- Function: let an M16 threaded rod slide through, swivel with it, and take the blow when a buffer on the rod reaches the end of travel.
- Datum: the crossing of the rod's axis and the swivel axis, which are square to each other.
- Support: a painted 25 thick plate with a 25 bore on the swivel axis, its near face 16 from the datum. Plate and paint may come out up to 1 thicker.
- Buffers: one on each side, 30 outside, 15.5 bore, landing square to the rod.
- On the side away from the plate, a moving bar passes 23 from the datum.
- Load: 19 kN along the rod, occasionally. Swing: under 10 degrees.
- It must not work out of the plate.
- 60 per year.

Head and journal share one axis, so the part is turned from free-cutting bar, then given two flats and a cross hole.

The buffers need a flat seat. Flats 30 apart on a 43 mm head are 2 x √(21.5² - 15²) = 30.8 mm wide, just enough for a 30 mm buffer. The head is 32 long, 16 each way, so it meets the plate and stays 7 mm clear of the moving bar. The 16.5 cross hole lets the M16 rod slide.

The journal is 24.9 in a 25 bore. At its root the load bends it with 19,000 x 16 = 304 N m, or 200 MPa. It is 26.2 long, which leaves 1.2 mm of end play for a thick plate and its paint. An M6 thread in its end takes a screw and a large washer to keep it in.

The model, in CadQuery:

```python
"""Stop guide. Turns in the bracket; the stop rod slides through its head, and the buffers land on its flats."""

import cadquery as cq

LEAD_IN = 0.5
PITCH = {3: 0.5, 4: 0.7, 5: 0.8, 6: 1, 8: 1.25, 10: 1.5, 12: 1.75, 16: 2, 20: 2.5}
HEAD_HALF = 120
STOP_Y = 104
GUIDE_D, GUIDE_FLATS, GUIDE_JOURNAL, BRACKET_T = 43, 30, 25, 25  # head, across its flats, the plate's bore, the plate's thickness
GUIDE_PLAY = 1.2


def tapped(d, depth):
    """A blind hole down from z = 0, with the drill's point."""
    drill = d - PITCH[d]
    drilled = depth + 3 * PITCH[d]
    return (
        cq.Workplane("XZ")
        .polyline([
            (0, 0),
            (d / 2, 0),
            (d / 2, -depth),
            (drill / 2, -depth),
            (drill / 2, -drilled),
            (0, -drilled - 0.3 * drill),
        ])
        .close()
        .revolve(360, (0, 0), (0, 1))
    )


head = HEAD_HALF - STOP_Y
end = head + BRACKET_T + GUIDE_PLAY

journal = (
    cq.Workplane("XY")
    .circle((GUIDE_JOURNAL - 0.1) / 2)
    .extrude(end)
    .faces(">Z")
    .edges()
    .chamfer(LEAD_IN)
)
guide = (
    cq.Workplane("XY")
    .circle(GUIDE_D / 2)
    .extrude(head, both=True)
    .edges("%CIRCLE and (<Z or >Z)")
    .chamfer(1)
    .union(journal)
    .intersect(cq.Workplane("XY").box(GUIDE_FLATS, 2 * GUIDE_D, 2 * end))
    .cut(cq.Workplane("YZ").circle(16.5 / 2).extrude(GUIDE_D, both=True))
    .cut(tapped(6, 8).translate((0, 0, end)))
)

result = guide
```
